The moving part of a nitrogen vent valve: a spring shuts it, air at 5 bar lifts it by 2. Pilot air must never get into the nitrogen. Positions are along its axis, shut.

- Soft tip: 7 across, its back at z -5, with a shank of 5.08 x 5 to be pressed in.
- Gas room: bore 11, z -7 to 6.
- Guide: bore 12, z 6 to 37, with a 1.5 hole to the open air at z 14.5.
- Cylinder: bore 30, above z 37, with an end stop at z 48. The air enters at z 37.
- Spring: 22 outside, its foot at z 40, pressing with 150 N.

The lower end sees clean nitrogen and high vacuum. 30 a year.

Stem and piston are one piece of 316L, turned in one chucking with the tip's seat, so the tip meets its cone on axis.

The stem is 11.9 and the piston 29.9 across. Both ride on O-rings, and metal does not rub. The grooves, 8.9 and 26.9 at the root, squeeze the 2 mm cords by 22%.

Two rings on the stem, at z 10 and 22, stay on either side of the open-air hole through the whole lift. Air that passes the upper ring escapes there and can't reach the gas.

Air acts on the ring between 30 and 12, 594 mm², and gives 297 N against the spring's 150 N. The piston runs from z 38 to 46, which leaves the 2 of lift. A pocket of 23 holds the spring.

The nose narrows to 8 so that gas can pass. A cross hole of 1.5 vents the tip's blind seat into the gas room.

CAD program (CadQuery, mm):

```python
"""Vent plunger. Stem and piston in one; it rides on its O-rings."""

import cadquery as cq

SEAL_GROOVE = {2: (2.7, 1.5), 3: (4, 2.3), 3.5: (4.6, 2.6), 4: (5.2, 3), 5: (6.5, 3.8)}  # cord: width, depth
LEAD_IN = 0.5
VENT_GUIDE = 12
VENT_GUIDE_Z = 6
VENT_BORE = 30
PLUNGER_Z = -5
PLUNGER_NOSE = 8
PLUNGER_PLAY = 0.1
VENT_PISTON = (38, 46)
TIP_SHANK = 5
GUIDE_SEALS_Z, BORE_SEALS_Z = (10, 22), (34, 42)
VENT_SPRING_D = 22
VENT_SPRING_Z = 40
TELLTALE = 1.5
GUIDE_SEAL = (8.5, 2)
BORE_SEAL = (26.5, 2)
SEAL_STRETCH = 0.4


def disc(d, z0, z1):
    return cq.Workplane("XY", origin=(0, 0, z0)).circle(d / 2).extrude(z1 - z0)


def piston_groove(seal, z):
    width = SEAL_GROOVE[seal[1]][0]
    root = seal[0] + SEAL_STRETCH
    return cq.Workplane("XY", origin=(0, 0, z - width / 2)).circle(root).circle(root / 2).extrude(width)


shoulder = VENT_GUIDE_Z + LEAD_IN
piston = disc(VENT_BORE - PLUNGER_PLAY, *VENT_PISTON).edges("%CIRCLE").chamfer(LEAD_IN)
stem = disc(VENT_GUIDE - PLUNGER_PLAY, shoulder, VENT_PISTON[0]).faces("<Z").edges().chamfer(LEAD_IN)
nose = disc(PLUNGER_NOSE, PLUNGER_Z, shoulder)
plunger = piston.union(stem).union(nose)

for z in GUIDE_SEALS_Z:
    plunger = plunger.cut(piston_groove(GUIDE_SEAL, z))
plunger = plunger.cut(piston_groove(BORE_SEAL, BORE_SEALS_Z[1]))
plunger = plunger.cut(disc(VENT_SPRING_D + 1, VENT_SPRING_Z, VENT_PISTON[1]))

# Reamed seat for the tip, with a lead-in.
plunger = plunger.cut(disc(TIP_SHANK, PLUNGER_Z, PLUNGER_Z + TIP_SHANK + 1))
plunger = plunger.faces("<Z").edges(cq.selectors.RadiusNthSelector(0)).chamfer(LEAD_IN)

telltale = (
    cq.Workplane("YZ", origin=(0, 0, PLUNGER_Z + TIP_SHANK))
    .circle(TELLTALE / 2)
    .extrude(PLUNGER_NOSE)
)
plunger = plunger.cut(telltale)  # vents the tip's seat

result = plunger
```
